The hollow arm that carries a cooking robot's glass lid needs its underside closed between lid and hinge, against steam and grease.

Datum: centre of the lid's rim; y toward the hinge, z up, mm.

- The arm's two side plates have their inner faces 63 apart; the part joins them.
- The arm's floor plate ends at y 99.5, with its underside at z 24.
- Below lies the lid: its glass reaches z 14.8 at y 100. Its rim has a radius of 140 and its top at z 4.6, with the edge rounded 2.5. The pan's rim below has the same radius.
- A fixed hood of radius 21 surrounds the hinge axis at y 174, z −20.8. The arm swings 70° about that axis.
- Close the arm down to z −20 or lower.
- Hoses run inside the arm. The stirrer's motor and its leads lie there too, and the motor's cooling air comes in at the hinge.
- The arm lifts 2.9 kg and may see 12 N m.
- Yearly need: 600.

The space between rim and hood decides the line. From the floor plate the part slopes gently down to y 132, z 14, then at 45° past the rim's rounded edge with about 2 mm to spare, and then almost straight down to z −23. There it stands 3.5 mm behind the pan's rim and 8 mm in front of the hood. It keeps that distance to the hood through the swing, since it turns about the hood's own axis.

Three flats with two bends do this in one strip of 304, laser-cut and folded. The sheet is 1.5 mm thick and bent at an inside radius of 1.5 mm.

The strip is 63 mm wide, fills the space between the side plates and is welded to both. It thus ties them together against twist as well as closing the arm. There are no holes in it, so no steam comes through the strip itself. Its two ends are not tight, though. At the floor plate a joint of 0.5 mm is left, which must be filled with a bead of silicone when the arm is fitted. The 8 mm in front of the hood must stay open for the swing and the motor's cooling air, so some steam and grease can still get in there. The hoses are of silicone and bear it. Whether the stirrer's motor and its leads do is still open: they must be checked for damp and grease after long cooking with the first machine.

CAD program (CadQuery, mm):

```python
"""Arm belly."""

import cadquery as cq

SHEET = 1.5
BEND = 1.5
ARM_W = 66
ARM_LOW = 24
ARM_IN = ARM_W / 2 - SHEET
ARM_BELLY = [(100, ARM_LOW), (132, 14), (144, 2), (143.5, -23)]
Z = cq.Vector(0, 0, 1)


def skins(points, t):
    """Both skins of a sheet that lies to the right of a line, with sharp bends."""
    near = [cq.Vector(*p) for p in points]
    ways = [(b - a).normalized() for a, b in zip(near, near[1:])]
    far = [
        point + (before + after).cross(Z) * (t / (1 + before.dot(after)))
        for point, before, after in zip(near, [ways[0], *ways], [*ways, ways[-1]])
    ]
    return near, far


def bends(skin):
    """Selects the edges along x at the two bends of a skin."""
    first, second = [cq.selectors.NearestToPointSelector((0, p.x, p.y)) for p in skin[1:-1]]
    return first + second


near, far = skins(ARM_BELLY[::-1], SHEET)

result = (
    cq.Workplane("YZ")
    .polyline(near + far[::-1])
    .close()
    .extrude(ARM_IN, both=True)
    .edges(bends(near))
    .fillet(BEND)
    .edges(bends(far))
    .fillet(BEND + SHEET)
)
```
